This plate is the backbone of a robot tool that lifts 32 pins. Ten are needed a year. Datum: middle of its top face, z up, in mm.

- Above: a wrist mount with four M6 screws at 75 x 50, reaching 9 deep, and 5 mm dowels at (-62, 0) and (62, 12). The robot's four M6 screws and their key pass through from below at 49 x 20.
- Below: four bars along x, at y ±52 and ±156. Their seats lie at z -25, from x ±83 to ±102.5, 15 wide, with M6 threads at x ±92.5 and 3 mm dowels at x ±99.
- An air block and four tube combs hang under it, needing 15 of height above the bars' seats. M4 screws at (-23, -35.5) and (44, -14.5); M3 at x ±67, y -122, -108, 86 and 100.
- Keep clear: beyond x 73 for y -35 to 10; beyond x -73 for y -24 to 24, where the terminals' wires run down; beyond x ±80 for y ±63 to ±139, where the valves' tubes bend, and beyond x ±86 on to y ±145.
- Load: 50 N down at each bar. Keep it near 1 kg.

The bars need support at eight small seats, so the plate is an X with a foot at each seat and open space between. It is milled from 30 mm 6061-T6, which leaves enough to face the top and the seats to 25 mm: ten a year don't pay for a casting, and feet left standing in one piece need no spacers or extra joints.

The web is 10 mm thick, which leaves the 15 mm of height below it and gives the mount's M6 screws 9 mm of thread. Round holes of 34, 29 and 12 mm and four slots take out weight. Beside the 29 mm holes 2 × 21 mm of web remain. The outer bar bends them with 50 × 53.5 = 2,700 N mm, about 4 MPa.

The waist is 72 mm from the middle, inside the 73 mm limit. The bar screws sit 14 mm deep in the feet, so M6 x 20 reaches 9 mm into the bar. Holes of 11 mm pass the robot's screws. Dowel holes are 0.02 mm tight, so the pins stay in the plate.

The part in CadQuery (millimetres):

```python
"""Main plate."""

import math
import cadquery as cq

SIDES = (-1, 1)
CLEAR = {2.5: 2.9, 3: 3.4, 4: 4.5, 6: 6.6}  # clearance holes, ISO 273 medium
PITCH = {2.5: 0.45, 3: 0.5, 4: 0.7, 5: 0.8, 6: 1}
LEAD_IN = 0.3
DOWEL_PRESS = 0.02
ROW_PITCH = 104
ROWS = [(k - 1.5) * ROW_PITCH for k in range(4)]
BAYS = [-ROW_PITCH, ROW_PITCH]  # between the first two bars, and between the last two
PLATE_T, PLATE_H = 10, 25
FOOT_W, FOOT_IN, FOOT_OUT, FOOT_R, FOOT_DROP = 15, 83, 102.5, 6, 7
PLATE_END = ROWS[-1] + FOOT_W / 2
WAIST_X, FLARE_Y, FLARE_X = 72, 121, 84
NOTCH_X, NOTCH_Y, NOTCH_KNEE, TIP_X = 22, 72, 110, 64.5
PLATE_HOLES = [(44, 61, 34), (47, 102.5, 29), (59.5, 130.5, 12)]  # x, y, diameter
PLATE_SLOT_X, PLATE_SLOT_W, PLATE_SLOT_Y = 11, 13, (25, 59.5)
FOOT_SCREW_X, FOOT_SEAT, CBORE_M6 = 92.5, 14, 11
FOOT_DOWEL_X, FOOT_DOWEL_D, FOOT_DOWEL_L = 99, 3, 8
WRIST_BORE = 34
UNDER_TAPS = {3: (6, 7.5), 4: (7, 8.2)}  # thread and drill depths of the blind holes in its underside
WRIST_HOLES = (49, 20)  # the robot's flange screws, M6, which go in from below through the plate
MOUNT_SCREWS = (75, 50)
MOUNT_DOWELS = [(-62, 0), (62, 12)]
MOUNT_DOWEL_D = 5
BOARD_OFFSET = -8  # from the middle of the bay
BUS_SOCKET_Y = -3
BLOCK_SCREWS = [(-23, -35.5), (44, -14.5)]
CURTAIN_Y = BOARD_OFFSET + BUS_SOCKET_Y
LEG_X = 67
LEG_Y = 7


def quarters(x, y):
    """A point and its mirror images in both axes."""
    return sorted({(s * x, t * y) for s in SIDES for t in SIDES})


def mirrored(half):
    """Corners on the +x side, and back down the -x side."""
    return half + [(-c[0], *c[1:]) for c in half[::-1]]


def turned(profile):
    """The solid that (radius, z) corners sweep about z."""
    return cq.Workplane("XZ").polyline(profile).close().revolve(360, (0, 0), (0, 1))


def drilled(d, deep, lead=LEAD_IN):
    """A blind hole up from z = 0, with its lead-in and the drill's point."""
    r = d / 2
    return turned([(0, 0), (r + lead, 0), (r, lead), (r, deep), (0, deep + r * math.tan(math.radians(31)))])


def tapped(d, deep, drill_deep):
    """A blind tapped hole up from z = 0."""
    r, core = d / 2, round(d - PITCH[d], 1) / 2
    return turned([(0, 0), (r, 0), (r, deep), (core, deep), (core, drill_deep), (0, drill_deep + core * math.tan(math.radians(31)))])


FEET = [(s * FOOT_SCREW_X, y) for y in ROWS for s in SIDES]
FOOT_DOWELS = [(s * FOOT_DOWEL_X, y) for y in ROWS for s in SIDES]
MOUNT_HOLES = quarters(MOUNT_SCREWS[0] / 2, MOUNT_SCREWS[1] / 2)
FLANGE_HOLES = quarters(WRIST_HOLES[0] / 2, WRIST_HOLES[1] / 2)
LEG_HOLES = [(s * LEG_X, bay + CURTAIN_Y + t * LEG_Y) for s in SIDES for bay in BAYS for t in SIDES]


def plate_corners():
    """Corners (x, y) or (x, y, radius) of the plate."""
    inner, outer = ROWS[2], ROWS[3]
    quarter = [(WAIST_X, inner - FOOT_W / 2, 10), (FOOT_OUT, inner - FOOT_W / 2), (FOOT_OUT, inner + FOOT_W / 2), (WAIST_X, inner + FOOT_W / 2, 10),
               (WAIST_X, FLARE_Y, 30), (FLARE_X, outer - FOOT_W / 2, 8), (FOOT_OUT, outer - FOOT_W / 2), (FOOT_OUT, PLATE_END),
               (TIP_X, PLATE_END, 10), (NOTCH_X, NOTCH_KNEE, 10), (NOTCH_X, NOTCH_Y, 12)]
    return mirrored([(c[0], -c[1], *c[2:]) for c in quarter[::-1]] + quarter)


corners = plate_corners()
plate = cq.Workplane("XY").polyline([c[:2] for c in corners]).close().extrude(-PLATE_H)
for x, y, radius in (c for c in corners if len(c) > 2):
    plate = plate.edges(cq.selectors.NearestToPointSelector((x, y, -PLATE_H / 2))).fillet(radius)

arch = (
    cq.Workplane("XY", origin=(0, 0, -PLATE_H))
    .box(2 * FOOT_IN, 2 * PLATE_END, PLATE_H - PLATE_T, centered=(True, True, False))
    .edges("|Y and >Z")
    .fillet(FOOT_R)
)
plate = plate.cut(arch)
for s in SIDES:
    slope = (
        cq.Workplane("XZ")
        .polyline([(s * FOOT_IN, 0), (s * FOOT_OUT, 0), (s * FOOT_OUT, -FOOT_DROP)])
        .close()
        .extrude(PLATE_END, both=True)
    )
    plate = plate.cut(slope)

plate = plate.pushPoints([(0, 0)]).hole(WRIST_BORE)
for x, y, d in PLATE_HOLES:
    plate = plate.pushPoints(quarters(x, y)).hole(d)
plate = (
    plate.pushPoints(quarters(PLATE_SLOT_X, sum(PLATE_SLOT_Y) / 2))
    .slot2D(PLATE_SLOT_Y[1] - PLATE_SLOT_Y[0], PLATE_SLOT_W, 90)
    .cutBlind(-PLATE_T)
)
plate = (
    plate.pushPoints(FEET)
    .cboreHole(CLEAR[6], CBORE_M6, FOOT_SEAT)
    .pushPoints(MOUNT_HOLES)
    .hole(6)
    .pushPoints(FLANGE_HOLES)  # the robot's screws and their key pass here
    .hole(CBORE_M6)
    .pushPoints(MOUNT_DOWELS)
    .cskHole(MOUNT_DOWEL_D - DOWEL_PRESS, MOUNT_DOWEL_D + 2 * LEAD_IN, 90)
)

for d, places in ((4, BLOCK_SCREWS), (3, LEG_HOLES)):  # for the air block and the tube combs
    hole = tapped(d, *UNDER_TAPS[d])
    for x, y in places:
        plate = plate.cut(hole.translate((x, y, -PLATE_T)))

dowel_hole = drilled(FOOT_DOWEL_D - DOWEL_PRESS, FOOT_DOWEL_L / 2 + 2)
for x, y in FOOT_DOWELS:
    plate = plate.cut(dowel_hole.translate((x, y, -PLATE_H)))

result = plate
```
